A light motorcycle rests on one rear spring, fitted round its damper. Its lower end stands on a flange round a 46.5 mm cup; its upper end bears on a ring with a 46.5 mm collar. On the standard setting the two faces are 192 mm apart with the wheel hanging. The rider can move the upper one 2 mm up or 10 mm down, and the spring must stay pressed throughout.

The wheel closes the gap by 35 mm in normal use and by an estimated 46 mm in the worst bump. The rate must be 150 to 200 N/mm, and nothing may stand outside 80 mm diameter. The spring is exposed to stones, water and salt. Each machine has one, so 60,000 a year are wound.

Wire of 12 mm wound to 72 mm outside leaves a 48 mm bore, 0.75 mm a side round both seats. With 5.7 working coils the rate is 81,500 x 12⁴ / (8 x 60³ x 5.7) = 172 N/mm.

A free length of 198 mm keeps 4 mm of squeeze on the softest setting. On the hardest, 35 mm of travel makes 51 mm in all: 8.8 kN and 1,020 MPa inside the coil. At 46 mm it is about 1,240 MPa. This asks for chrome-silicon wire, stress relieved, peened and preset. Fatigue at that level is still to be tested.

Each end has one closed coil, ground flat over 270 degrees so that the spring stands square. At the shortest it is 136 mm long, against about 92 mm solid. Powder coating protects the peened surface from stones and rust.

CAD program (CadQuery, mm):

```python
"""Spring. Right-handed, at its fitted length; one closed and ground coil at each end."""

import math
import cadquery as cq

WIRE = 12
SPRING_D = 72
SPRING_L = 192
COILS = 5.7
GROUND = 270

r, closed, steps = (SPRING_D - WIRE) / 2, 1.02 * WIRE, round(20 * (COILS + 2))
sunk = closed * GROUND / 360 - WIRE / 2  # how far the wire's centre lies beyond the ground face at each tip
pitch = (SPRING_L + 2 * sunk - 2 * closed) / COILS
turns = [k * (COILS + 2) / steps for k in range(steps + 1)]
points = [(r * math.cos(math.tau * n), r * math.sin(math.tau * n), closed * n + (pitch - closed) * min(max(n - 1, 0), COILS) - sunk) for n in turns]

path = cq.Workplane("XY").spline(points)
spring = (
    cq.Workplane(cq.Plane(origin=points[0], normal=path.val().tangentAt(0)))
    .circle(WIRE / 2)
    .sweep(path)
)
ground = cq.Workplane("XY").box(2 * SPRING_D, 2 * SPRING_D, SPRING_L, centered=(True, True, False))

result = spring.intersect(ground)
```
